- The swinging half of a skateboard truck: it carries two wheels and steers them.
- Datum: middle of the axle; "ahead" is along the steering line, square to the axle.
- Axle: steel, 7.94 mm, fixed for good. Wheel stacks bear 88 mm each side, on 12 mm rings.
- Pivot cup: 12.1 mm bore with a hemispherical end, mouth 62 mm ahead, bottom 72 mm.
- A 9.53 mm kingpin crosses 22 mm ahead, square to axle and steering line. It holds two bushings, 25 mm across with 2.5 mm edge radii and 17 mm tall, one on each side and each squeezed 1.2 mm between the hanger and washers 17.8 mm from the axle's plane.
- Swing: at least 35° each way, then a stop on the board-side washer: rim 24.7 mm across inside, 16.7 mm from the plane.
- Landing: 1500 N per wheel, 98 mm out, at 40° to the steering line.
- Wet roads; low mass. 20,000 a year.

Low mass and a branching shape point to cast aluminium. It is A356, gravity die cast round the axle, tempered to T6 and powder coated. The die parts through axle and pivot, so both halves draw.

The barrel follows the bending moment: 16 mm across at the ends, 25 mm in the middle. A flat yoke, 12 mm thick, joins it to the pivot. Its thickness sets the stop, as its face meets the washer's rim at 36.5°.

Two seats of 25.5 mm hold the bushings on a 4 mm web. The web's hole is 17.5 mm with rounded edges, and clears the tilted kingpin by 1.5 mm at full swing. The 12 mm pivot flares through a 10 mm radius into a 14 mm spine, which avoids a sharp neck.

I estimate about 115 MPa at the seats in a landing. T6 yields near 185 MPa and the untempered casting near 90 MPa, so the temper is essential. A load test should confirm it.

The part in CadQuery (millimetres):

```python
"""Hanger. A barrel round the axle, a yoke with two bushing seats, and the pivot; the die parts on z = 0."""

from math import radians, tan
import cadquery as cq

seat_y, pivot_y = 22, 72  # from the axle
pivot_d, pivot_depth = 12, 10  # short, so that the hanger tips out of its cup and lifts off the kingpin
spine_d, spine_angle, pivot_root = 14, 15, 10  # the pivot flares through a radius into a spine
hanger_width, barrel_end, barrel_middle = 176, 16, 25
yoke_thick, yoke_neck, yoke_angle, yoke_flare, yoke_edge = 12, 10, 29, 45, 3.5  # flat and wide, to swing under the cup washers
seat_d, web, web_hole, web_edge = 25.5, 4, 17.5, 1.2  # the hole clears the kingpin by 1.5 at the end of the swing
bushing_edge = 2.5
cast_draft = 3
cast_fillet = 2
axle_d = 7.94
mouth_y = pivot_y - pivot_depth
bored = True

root_y, flare_y = barrel_end / 2 - 1, mouth_y - 2
spine_y = flare_y - (spine_d - pivot_d) / 2 / tan(radians(spine_angle))

root_x = yoke_neck / 2 + (flare_y - root_y) * tan(radians(yoke_angle))
side = [(0.4 * hanger_width, -root_y), (0.4 * hanger_width, root_y), (root_x, root_y), (yoke_neck / 2, flare_y)]
yoke = (
    cq.Sketch()
    .polygon([*side, *[(-x, y) for x, y in reversed(side)], side[0]])
    .vertices("<<X[1] or >>X[1]")
    .fillet(yoke_flare)
    .reset()
    .vertices(">Y")
    .fillet(yoke_edge + 2)
    .reset()
)
hanger = (
    cq.Workplane("XY")
    .placeSketch(yoke)
    .extrude(yoke_thick / 2, taper=cast_draft)
    .faces(">Z")
    .edges()
    .fillet(yoke_edge)
    .mirror("XY", union=True)
)

end = hanger_width / 2
barrel_outline = (
    cq.Workplane("XY")
    .moveTo(end, barrel_end / 2)
    .threePointArc((0, barrel_middle / 2), (-end, barrel_end / 2))
    .lineTo(-end, 0)
    .lineTo(end, 0)
    .close()
)
barrel = cq.Sketch().face(barrel_outline.val()).vertices(">Y").chamfer(cast_fillet / 2).reset()
hanger = hanger.union(cq.Workplane("XY").placeSketch(barrel).revolve(360, (0, 0, 0), (1, 0, 0)))

pivot = (
    cq.Sketch()
    .polygon([
        (0, seat_y),
        (spine_d / 2, seat_y),
        (spine_d / 2, spine_y),
        (pivot_d / 2, flare_y),
        (pivot_d / 2, pivot_y - pivot_d / 2),
        (0, pivot_y - pivot_d / 2),
        (0, seat_y),
    ])
    .vertices(">>Y[1] or >>Y[2]")
    .fillet(pivot_root)
    .reset()
)
hanger = hanger.union(cq.Workplane("XY").placeSketch(pivot).revolve(360, (0, 0, 0), (0, 1, 0)))
hanger = hanger.union(cq.Workplane("XZ", origin=(0, pivot_y - pivot_d / 2, 0)).sphere(pivot_d / 2))

# bushing seats
seat = (
    cq.Workplane("XY", origin=(0, seat_y, web / 2))
    .circle(seat_d / 2)
    .extrude(barrel_middle, taper=-2 * cast_draft)
)
hanger = hanger.cut(seat).cut(seat.mirror("XY", (0, 0, 0)))
hanger = hanger.cut(
    cq.Workplane("XY", origin=(0, seat_y, 0)).circle(web_hole / 2).extrude(barrel_middle, both=True)
)
for d, radius in ((seat_d, bushing_edge), (web_hole, web_edge)):
    hanger = hanger.edges("%CIRCLE").filter(lambda edge: abs(edge.radius() - d / 2) < 0.01).fillet(radius)
if bored:
    hanger = hanger.cut(cq.Workplane("YZ").circle(axle_d / 2).extrude(hanger_width / 2, both=True))

result = hanger
```
